One eye of a small robot's lit face: this piece fills the eye's opening in a black mask and has to glow evenly in blue.

Depths are forward from the seat behind the opening, positions from the eye's centre.

- Opening: 7.9 x 12.6 mm with 3.75 mm corners.
- Mask: its curved front lies about 3.4 mm ahead of the seat on the nose side and 1.9 mm on the outer side, at mid height. The eye should lie just below it.
- Chamber behind the seat: 9.6 x 14.3 mm at its narrowest.
- Light: two blue LEDs on a board 6.3 mm behind the seat.
- It must not be pushed out forward.
- Indoors, no load but handling at assembly.
- 50,000 a year.

Blue PC with a diffusing filler hides the two LEDs as separate points; clear material would show them. It is injection moulded.

The front is 7.8 x 12.5 mm and follows the mask's curve 0.1 mm below it. A rim 0.8 mm wide and 1.1 mm thick bears on the seat from behind, so the eye can't leave forward, and a spot of adhesive keeps it from falling back.

Solid, the piece would be about 3.8 mm thick in the middle, which invites sink marks on a face that people look at. A pocket 1.6 mm deep from behind brings that to about 2.2 mm.

The rim has only 0.1 mm of play in the chamber, too little for the stub of a gate. I cut the rim flat on the outer side by 0.5 mm and gate it there, which leaves 0.6 mm.

The model, in CadQuery:

```python
"""Left eye lens. The left eye's diffuser.

It is drawn in its place on the robot: x runs outward from the robot's middle, z up from the floor, and depth toward -y from the helmet's seam.
The eye's centre is at x = 12.3, z = 120.2, and the seat at depth 24.3 (y = -24.3).
"""

import math
import cadquery as cq

RIB = 1.2
DRAFT = 1.0
CORE_DRAFT = 0.7
PLAY = 0.1
GATE_GAP = 0.6  # between the face that a piece is gated on and its seat or bore, for the vestige
HEAD_Z = 119
HELMET = [(0, 154), (16.3, 151), (28, 143.5), (35, 133), (38.4, 117), (37.2, 104), (31, 94), (17, 88.9), (0, 87.8)]
HELMET_FRONT = (HELMET, HEAD_Z, 30, 2.4)
MASK_SUNK = 1.9
EYE_X, EYE_Z, EYE_W, EYE_H, EYE_R = 12.3, 120.2, 7.8, 12.5, 3.7
EYE_SEAT = 24.3
LENS_RIM = 0.8
LENS_T = 1.1
EYE_GATE_X = EYE_X + EYE_W / 2 + LENS_RIM + PLAY - GATE_GAP


def marks(half, inset):
    """Forty points with their headings round a symmetric outline, set in by inset."""
    side = cq.Edge.makeSpline(
        [cq.Vector(x, 0, z) for x, z in half],
        tangents=[cq.Vector(1, 0, 0), cq.Vector(-1, 0, 0)],
    )
    right = [(side.positionAt(k / 20), side.tangentAt(k / 20)) for k in range(21)]
    right = [(p + cq.Vector(t.z, 0, -t.x) * inset, t) for p, t in right]
    return right + [(cq.Vector(-p.x, 0, p.z), cq.Vector(t.x, 0, -t.z)) for p, t in right[-2:0:-1]]


def loop(points, depth, size=1.0, pole=0.0):
    points = points + points[:1]
    places = [cq.Vector(p.x * size, -depth, pole + (p.z - pole) * size) for p, _ in points]
    return cq.Wire.assembleEdges([
        cq.Edge.makeSpline(
            places[k:k + 21],
            tangents=[points[k][1], points[k + 20][1]],
            parameters=list(range(21)),
        )
        for k in (0, 20)
    ])


def dome(shape, inset=0.0):
    """Half of a rounded body: its outline at the seam, drawn in to a pole. It leaves the seam with 1.5 degrees of draft or more."""
    half, pole, depth, full = shape
    points, sections = marks(half, inset), []
    for k in range(11):
        c, s = math.cos(math.radians(8.7 * k)), math.sin(math.radians(8.7 * k))
        reach = (c ** full + s ** full) ** (-1 / full)
        sections.append(loop(points, (depth - inset) * reach * s, reach * c * (1 - 0.03 * reach * s), pole))
    return cq.Workplane(obj=cq.Solid.makeLoft(sections))


def eye(grow, near, far, draft=0.0):
    """The eye's outline drawn out from depth near to far, widening by the draft."""
    outline = cq.Sketch().rect(EYE_W + 2 * grow, EYE_H + 2 * grow).vertices().fillet(EYE_R + grow)
    return (
        cq.Workplane("XZ", origin=(EYE_X, -near, EYE_Z))
        .placeSketch(outline)
        .extrude(far - near, taper=-draft)
    )


beyond_gate = (
    cq.Workplane("YZ", origin=(EYE_GATE_X, -EYE_SEAT, EYE_Z))
    .rect(4 * EYE_H, 4 * EYE_H)
    .extrude(EYE_W)
)

lens = (
    eye(0, EYE_SEAT, 31, -CORE_DRAFT)
    .intersect(dome(HELMET_FRONT, MASK_SUNK + 0.1))
    .union(eye(LENS_RIM, EYE_SEAT - LENS_T, EYE_SEAT))
    .cut(eye(-RIB, EYE_SEAT - 2, EYE_SEAT + 0.5, -DRAFT))
    .cut(beyond_gate)
)

result = lens
```
